Close the top of an air cylinder and hold its return springs. Zero is the housing's top face: 130 mm outside, 102 mm bore, twelve M5 threads 29 mm deep on a 114 mm circle, the first 15 degrees from the vent. The vent, a 4.2 mm hole in the bore's wall, is centred at −17 mm and must stay open.

Two nested springs bear up on your part: one 82 mm across at −1.5 mm, one 60 mm across at 0. Both are compressed, by up to 24 mm with the valve shut. M5 x 40 screws, threaded right up to the head, with 1 mm washers hold it, and fitters must be able to release the springs safely with them.

The piston's rim, 85 to 96 mm in diameter, has to stop at −12 mm. At 7 bar the total upward push is 6,600 N. On the axis a clear cap screws in with an M14 x 1 thread 8 mm long, and a 9 mm rod passes through. Acid fumes outside. 600 a year.

PVDF rod, turned top first, then drilled on the mill: the fumes rule out bare metal, and at this volume a thick round plate does not pay for a mould.

The plate is 12 mm thick. With the washer that leaves 27 mm of each 40 mm screw in the housing, more than the springs' 24 mm. This needs the fully threaded screws: the usual M5 x 40 has only 22 mm of thread, and its plain shank would jam in the housing before the cover is down. Backing the screws out evenly therefore lets the springs go slack while the threads still hold. Shared by twelve screws, 6,600 N is 550 N each.

A spigot, 101.8 mm across and 12 mm deep, centres the cover in the bore. Its end face is the piston's stop, so no extra part is needed, and it ends 2.9 mm above the vent hole.

Inside the spigot two steps, 85 and 62 mm across, locate the springs at their two heights. The M14 thread runs through the middle, where a boss 42 mm wide and 1 mm high carries the cap.

The model, in FreeCAD:

```python
"""Cover."""

import math

import FreeCAD as App
import Part
from FreeCAD import Vector

TOP_Z = 272
FLOOR_Z = 183
CREEP_GAP = 4  # room left under the shut piston
M14 = (14, 1)
M5_CLEAR = 5.5
DRUM_D = 130
COVER_SCREWS, COVER_CIRCLE, BOSS_D, BOSS_H = 12, 114, 42, 1
COVER_T = 12
SPIGOT_H = 12
WELL_H = 8
MOUTH_D = 102
COVER_Z = TOP_Z - COVER_T
COVER_ANGLES = [math.radians((i + 0.5) * 360 / COVER_SCREWS) for i in range(COVER_SCREWS)]
COVER_HOLES = [(COVER_CIRCLE / 2 * math.cos(a), COVER_CIRCLE / 2 * math.sin(a)) for a in COVER_ANGLES]
HUB_H = 17
PISTON_Z = FLOOR_Z - WELL_H + CREEP_GAP
OUTER_SPRING = {"wire": 9, "outer": 82, "active_coils": 3, "free_length": 85, "fitted_length": 61}
INNER_SPRING = {"wire": 7, "outer": 60, "active_coils": 4.5, "free_length": 86, "fitted_length": 64}
OUTER_POCKET, INNER_POCKET = OUTER_SPRING["outer"] + 3, INNER_SPRING["outer"] + 2
INNER_SPRING_Z = PISTON_Z + HUB_H
OUTER_SPRING_Z = INNER_SPRING_Z + 1.5
INNER_SEAT = INNER_SPRING_Z + INNER_SPRING["fitted_length"] - COVER_Z
OUTER_SEAT = OUTER_SPRING_Z + OUTER_SPRING["fitted_length"] - COVER_Z


def steps(start, *rows):
    """Half the section of a stepped round, from height start up through rows of (diameter, length)."""
    points = [Vector(0, 0, start)]
    for d, length in rows:
        points += [Vector(d / 2, 0, start), Vector(d / 2, 0, start + length)]
        start += length
    points += [Vector(0, 0, start), points[0]]
    return Part.Face(Part.makePolygon(points))


def revolve(face):
    """The full round of a half section about Z."""
    return face.revolve(Vector(0, 0, 0), Vector(0, 0, 1), 360)


def rims(shape, *places):
    """The circular edges at each (diameter, height)."""
    circles = [e for e in shape.Edges if isinstance(e.Curve, Part.Circle)]
    return [
        e
        for e in circles
        if any(abs(e.Curve.Radius - d / 2) + (e.Curve.Center - Vector(0, 0, z)).Length < 1e-3 for d, z in places)
    ]


def hole(d, x=0, y=0):
    """A cutter of diameter d right through the cover."""
    return Part.makeCylinder(d / 2, SPIGOT_H + COVER_T + BOSS_H + 2, Vector(x, y, -SPIGOT_H - 1))


spigot = MOUTH_D - 0.2
cover = revolve(steps(-SPIGOT_H, (spigot, SPIGOT_H), (DRUM_D, COVER_T), (BOSS_D, BOSS_H)))

# spring seats
seats = revolve(steps(-SPIGOT_H, (OUTER_POCKET, SPIGOT_H + OUTER_SEAT), (INNER_POCKET, INNER_SEAT - OUTER_SEAT)))
cover = cover.cut(seats).removeSplitter()

cover = cover.makeChamfer(1, rims(cover, (spigot, -SPIGOT_H), (OUTER_POCKET, -SPIGOT_H), (DRUM_D, COVER_T)))
cover = cover.cut([hole(M14[0])] + [hole(M5_CLEAR, x, y) for x, y in COVER_HOLES])

result = cover
Part.show(result)
```
